Wanted: a screw terminal that brings one battery pole onto a power board. Two go on each drone, 4,000 a year.

The board is 2.6 mm thick, with plated holes of 1.5 mm on a 2.54 mm grid. A metal plate lies 4.1 mm under it; keep bare metal at least 2.5 mm away from that plate. The other pole's terminal stands 20 mm away, centre to centre; leave 5 mm of air between the two.

On top comes a crimp lug with a palm 2 mm thick and 11 mm wide, held by an M5 x 8 screw. The current is 68 A in hover and 266 A for ten seconds. The joint must stay tight while the rotors shake it at 70 to 100 Hz, and it must not need soldering, because the board's heavy copper draws the heat away.

Without solder, the pins have to make the joint themselves. They are square, 1.12 mm, and so 1.58 mm over the corners: pressed into 1.5 mm holes, the corners cut into the plating.

Thirty pins in a 5 x 6 field share the current. At 266 A each carries 8.9 A, or 7 A/mm², which is acceptable for ten seconds. They are 3.6 mm long, so they pass the board and stand out by 1 mm, 3.1 mm from the plate below.

It is a bought part: block and pins are milled as one piece of brass, then tinned, so there is no inner joint to loosen. The block is 13 x 16 mm, just over the pin field and wider than the lug, and leaves 7 mm of air to its neighbour. It is 8 mm high. The M5 thread is blind and 7 mm deep: the screw reaches 6 mm in, and cannot touch the board.

CAD program (build123d, mm):

```python
"""Terminal. A press-fit block on the power board; the corners of its square pins cut into the plating of the holes."""

from build123d import *

TERMINAL_SIZE = (13, 16, 8)
TERMINAL_PIN = 1.12
TERMINAL_PINS = [(2.54 * (u - 2), 2.54 * (v - 2.5)) for u in range(5) for v in range(6)]
BOARD_T = 2.6
UP, DOWN = (Align.CENTER, Align.CENTER, Align.MIN), (Align.CENTER, Align.CENTER, Align.MAX)

with BuildPart() as terminal:
    Box(*TERMINAL_SIZE, align=UP)
    with Locations(*TERMINAL_PINS):
        Box(TERMINAL_PIN, TERMINAL_PIN, BOARD_T + 1, align=DOWN)
    with Locations((0, 0, TERMINAL_SIZE[2])):
        Cylinder(2.5, TERMINAL_SIZE[2] - 1, align=DOWN, mode=Mode.SUBTRACT)

result = terminal.part
```
